Please design the swivelling fork for the front guide wheel of a robot vacuum cleaner. The wheel must follow every turn by itself.

Datum: swivel axis = z, floor at z 0, mm. The wheel is 30 across and 14.4 wide over its hub, and turns on a steel pin, Ø3 x 20, with a knurled end, Ø3.12 over 1.3 mm. The fork swivels in a plastic boss of the chassis: bore 8.2 across at z 35, narrowing slightly to its top at z 46. A washer, Ø11 x 0.8, and a 2.9 mm tapping screw on top keep it in. Fork and wheel turn freely inside a round well of radius 24.4 with its roof at z 35.

It carries up to 8 N. Climbing a 6 mm step adds 11 N rearward at the wheel's axis. No grease: dust and hair are about. 60,000 a year.

Without grease, the stem must slide in a plastic bore, so the fork is moulded in acetal and needs no bush.

The wheel trails the swivel axis by 7 mm. It then sweeps a radius of 22 and leaves 2.4 mm to the well; much more trail would touch. Stem and fork are one piece. The stem is 8 mm across with a pilot hole for the screw, and ends 0.2 mm above the boss, so the washer doesn't clamp it.

The step's 11 N act 20 mm below the boss. With 8 N at 7 mm of trail, that makes 276 N mm, or 5.5 MPa in the stem.

Two cheeks, 2.8 mm thick and 10 wide at the plate, hold the pin. With their draft they are 2.4 mm thick at the pin, and leave 0.28 mm on each side of the hub. The plate above clears the wheel by 2 mm. One side core forms both pin holes in line.

CAD program (build123d, mm):

```python
"""Castor fork."""

import math
from build123d import *

SIDES = (1, -1)  # right, left
RIB_DRAFT = 0.6  # degrees, ribs and bosses
PILOT = 2.35
KNURL_HOLE = 0.04
CASTOR_D = 30
CASTOR_W = 14
CASTOR_TRAIL = 7
CASTOR_ROOF = 35
STEM_D = 8
STEM_TOP = 46.2
CASTOR_PIN = 3
CASTOR_PIN_L = 20


def tan(angle):
    return math.tan(math.radians(angle))


def rect(x0, x1, y0, y1, r=0, grow=0):
    with BuildSketch() as outline:
        with Locations(((x0 + x1) / 2, (y0 + y1) / 2)):
            Rectangle(abs(x1 - x0) + 2 * grow, abs(y1 - y0) + 2 * grow)
        if r:
            fillet(outline.vertices(), r + grow)
    return outline.sketch


def pad(outline, z0, z1, draft=RIB_DRAFT):
    """The outline drawn from z0 to z1; it narrows on the way."""
    with BuildPart() as feature:
        extrude([f if f.normal_at().Z > 0 else -f for f in outline.faces()], abs(z1 - z0), dir=(0, 0, 1), taper=draft)
    return (feature.part if z1 > z0 else feature.part.mirror(Plane.XY)).moved(Pos(0, 0, z0))


def block(x0, x1, y0, y1, z0, z1, r=0, draft=RIB_DRAFT, grow=0):
    return pad(rect(x0, x1, y0, y1, r, grow), z0, z1, draft)


def post(x, y, d, z0, z1, draft=RIB_DRAFT):
    """A round boss or cored hole, d across at z0."""
    return Solid.make_cone(d / 2, d / 2 - abs(z1 - z0) * tan(draft), abs(z1 - z0), Plane((x, y, z0), z_dir=(0, 0, z1 - z0)))


def bore(x, y, d, z0, z1):
    return Solid.make_cylinder(d / 2, abs(z1 - z0), Plane((x, y, min(z0, z1))))


def rod(start, end, d):
    way = Vector(end) - Vector(start)
    return Solid.make_cylinder(d / 2, way.length, Plane(start, z_dir=way))


under, top, inner, outer = CASTOR_D + 2, CASTOR_ROOF - 0.6, CASTOR_W / 2 + 0.3, CASTOR_PIN_L / 2 + 0.1
with BuildPart() as fork:
    add(block(-outer, outer, -CASTOR_TRAIL - 5, STEM_D / 2 + 3, under, top, 1, 0))
    add([block(s * inner, s * outer, -CASTOR_TRAIL - 5, 5 - CASTOR_TRAIL, under, CASTOR_D / 2 - 4, 1) for s in SIDES])
    add([bore(0, 0, STEM_D + 4, top, CASTOR_ROOF), post(0, 0, STEM_D, CASTOR_ROOF, STEM_TOP)])
    add([post(0, 0, PILOT, STEM_TOP, under), rod((-CASTOR_PIN_L, -CASTOR_TRAIL, CASTOR_D / 2), (CASTOR_PIN_L, -CASTOR_TRAIL, CASTOR_D / 2), CASTOR_PIN + KNURL_HOLE)], mode=Mode.SUBTRACT)

result = fork.part
```
